- Removable rear wall of a sunlit battery and control box; carries the controls and lets heat out (about 1.5 W).
- Datum: the ground below the wall's middle; across is to the right, seen from behind.
- Box: 268 wide. Fixed pads end 11.5 up and the lid's underside is 297.5 up; neither may carry this wall, and acrylic sheet varies by 5 per cent.
- M3 inserts at 123.5 to each side, 22 and 289.5 up.
- Rocker switch, snaps into 12.9 × 19.2: 95 across, 130 up.
- Fuse holder, 12 mm thread: 95, 80.
- Push button, 12 mm thread: −82, 130.
- Potentiometer, 7 mm bush: −42, 130, with a 1.2 × 2.4 locating peg 7.8 to its left.
- Children's fingers stay out.
- 20 a year.

A flat wall with many holes and no depth is laser work. I use 2.5 mm acrylic: the switch's barbs and the control nuts can grip it, and it matches a white box.

It is 284.8 mm high in a 286 mm opening, so 0.6 mm stays free above and below. A thick pad or lid sheet does not narrow the opening, as the box's side walls stand on the pads and carry the lid. But without the gap, a wall cut slightly tall, or shifted by the 0.2 mm that its screw holes allow, would jam or take load. Four 3.4 mm holes take the screws.

Heat rises, so the vents come in two rows, one centred 50 mm up and one 255 mm up; air enters below and leaves above. Each row has nine upright slots, 5 × 36 mm, about 16 cm² open. At 5 mm wide they keep fingers out, and 9 mm bars between them keep the wall stiff.

The threaded controls get 12.6 mm holes and the bush 7.3 mm. A 3 mm hole beside the bush takes the peg, so that the potentiometer does not turn with its knob.

The part in build123d (millimetres):

```python
"""Box rear. Screwed on, clear of the pad below and the top above; it carries the controls. Air comes in at the lower slots and leaves at the upper ones."""

from build123d import *

THIN = 2.5
METAL = 3  # aluminium sheet of the base under the box
PLAY = 0.3  # all round a 12 mm thread, and on the diameter of the bush
EDGE_GAP = 0.6  # at an edge that must not bear, whatever the thickness of the sheets beside it
M3_CLEAR = 3.4
FOOT_HIGH = 6
BASE_TOP = FOOT_HIGH + METAL
BOX_WIDE = 268
BOX_TOP = 300
BOX_LOW = BASE_TOP + THIN
WALL_HIGH = BOX_TOP - THIN - BOX_LOW
INNER_WIDE = BOX_WIDE - 2 * THIN
BLOCK = 16
BLOCK_U = (INNER_WIDE - BLOCK) / 2
BLOCK_ZS = (BOX_LOW + THIN + BLOCK / 2, BOX_TOP - THIN - BLOCK / 2)
VENT, VENT_PITCH, VENT_COUNT, VENT_ZS = (5, 36), 14, 9, (50, 255)
SWITCH_AT = (95, 130)
SWITCH_HOLE = (19.2, 12.9)
FUSE_AT = (95, 80)
FUSE_D = 12
BUTTON_AT = (-82, 130)
BUTTON_D = 12
KNOB_AT = (-42, 130)
POT_BUSH = (7, 7)
POT_PEG = (-7.8, 3)
DOOR_SCREWS = [(side * BLOCK_U, z) for side in (-1, 1) for z in BLOCK_ZS]

with BuildPart() as rear:
    with BuildSketch():
        with Locations((0, BOX_LOW + EDGE_GAP)):
            Rectangle(BOX_WIDE, WALL_HIGH - 2 * EDGE_GAP, align=(Align.CENTER, Align.MIN))
        with Locations(*[(0, z) for z in VENT_ZS]), GridLocations(VENT_PITCH, 0, VENT_COUNT, 1):
            SlotOverall(VENT[1], VENT[0], rotation=90, mode=Mode.SUBTRACT)
        with Locations(SWITCH_AT):
            Rectangle(SWITCH_HOLE[1], SWITCH_HOLE[0], mode=Mode.SUBTRACT)
        with Locations(FUSE_AT):
            Circle(FUSE_D / 2 + PLAY, mode=Mode.SUBTRACT)
        with Locations(BUTTON_AT):
            Circle(BUTTON_D / 2 + PLAY, mode=Mode.SUBTRACT)
        with Locations(KNOB_AT):
            Circle((POT_BUSH[0] + PLAY) / 2, mode=Mode.SUBTRACT)
            with Locations((POT_PEG[0], 0)):
                Circle(POT_PEG[1] / 2, mode=Mode.SUBTRACT)
        with Locations(*DOOR_SCREWS):
            Circle(M3_CLEAR / 2, mode=Mode.SUBTRACT)
    extrude(amount=THIN)

result = rear.part
```
